- The rotating work table of a bench welding positioner; it also passes the welding current.
- Work is held by M12 bolts with 24 mm washers and nuts behind the table, or by fixtures with three M8 screws on a 100 or 120 mm circle.
- Behind it, a steel hub 65 mm across carries it and enters the plate by 2 mm. A 29.5 mm washer in the hub is fitted through the table's centre.
- A 25 x 32 mm current brush rubs on the back, from radius 136 to 161 mm, its corners at 162 mm. It needs a plain, bare track.
- Load: 350 kg level, or 120 kg with its centre 100 mm from the vertical face. 120 A.
- 1,000 a year.

The brush track sets the diameter. Its corners reach 162 mm, so a 330 mm disc with a 1 mm edge chamfer keeps the whole brush on flat steel.

Six slots, 13 mm wide, take M12 bolts from radius 60 to 120 mm. Washers at the outer end reach 132 mm, 4 mm inside the track. The two sets of three M8 holes lie between the slots.

The plate is 15 mm thick. With 350 kg clamped at radius 120 mm, bending at the hub's edge is about 39 MPa, and the M8 threads get nearly two diameters of depth.

At the back, a 65.1 mm recess 2 mm deep centres the hub for welding. The 30 mm bore lets the washer through. S235 welds well and is left bare under oil, because paint would stop the current. The disc is turned, tapped and slotted, with 0.5 mm chamfers on slots and threads.

The part in FreeCAD (millimetres):

```python
"""Faceplate."""

import math

import FreeCAD as App
import Part
from FreeCAD import Vector

TABLE_D = 330
TABLE_T = 15
TABLE_BORE = 30
SLOTS, SLOT_W, SLOT_IN, SLOT_OUT, TABLE_EDGE = 6, 13, 60, 120, 0.5
CHUCK_HOLES = [(50, 30), (60, 20)]  # radius and first angle of two sets of three M8
HUB_D = 65
HUB_SEAT = 2
UP = Vector(0, 0, 1)

# half section of the table, turned about Z
edge = 1
outside = TABLE_D / 2
bore = TABLE_BORE / 2
seat = HUB_D / 2 + 0.05  # centres the hub
section = Part.makePolygon([
    Vector(seat, 0, 0),
    Vector(seat, 0, HUB_SEAT),
    Vector(bore, 0, HUB_SEAT),
    Vector(bore, 0, TABLE_T - TABLE_EDGE),
    Vector(bore + TABLE_EDGE, 0, TABLE_T),
    Vector(outside - edge, 0, TABLE_T),
    Vector(outside, 0, TABLE_T - edge),
    Vector(outside, 0, edge),
    Vector(outside - edge, 0, 0),
    Vector(seat, 0, 0),
])
p = Part.Face(section).revolve(Vector(0, 0, 0), UP, 360)

# for M12 clamp bolts
r = SLOT_W / 2
a, b = Vector(SLOT_IN, -r, 0), Vector(SLOT_OUT, -r, 0)
c, d = Vector(SLOT_OUT, r, 0), Vector(SLOT_IN, r, 0)
outline = Part.Wire([
    Part.LineSegment(a, b).toShape(),
    Part.Arc(b, Vector(SLOT_OUT + r, 0, 0), c).toShape(),
    Part.LineSegment(c, d).toShape(),
    Part.Arc(d, Vector(SLOT_IN - r, 0, 0), a).toShape(),
])
slot = Part.Face(outline).extrude(Vector(0, 0, TABLE_T))
p = p.cut([slot.rotated(Vector(0, 0, 0), UP, i * 360 / SLOTS) for i in range(SLOTS)])

# slot edges on the top and bottom faces; the round edges are centred on the axis
slot_edges = []
for e in p.Edges:
    m = e.CenterOfMass
    on_face = min(abs(m.z), abs(m.z - TABLE_T)) < 1e-3
    if on_face and math.hypot(m.x, m.y) > SLOT_IN - r:
        slot_edges.append(e)
p = p.makeChamfer(TABLE_EDGE, slot_edges)

holes = []
for radius, angle in CHUCK_HOLES:
    for i in range(3):
        t = math.radians(angle + i * 120)
        x, y = radius * math.cos(t), radius * math.sin(t)
        drill = Part.makeCylinder(4, TABLE_T, Vector(x, y, 0))
        sink = Part.makeCone(4, 4 + TABLE_EDGE, TABLE_EDGE, Vector(x, y, TABLE_T - TABLE_EDGE))
        holes.append(drill.fuse(sink))
p = p.cut(holes)

result = p
Part.show(result)
```
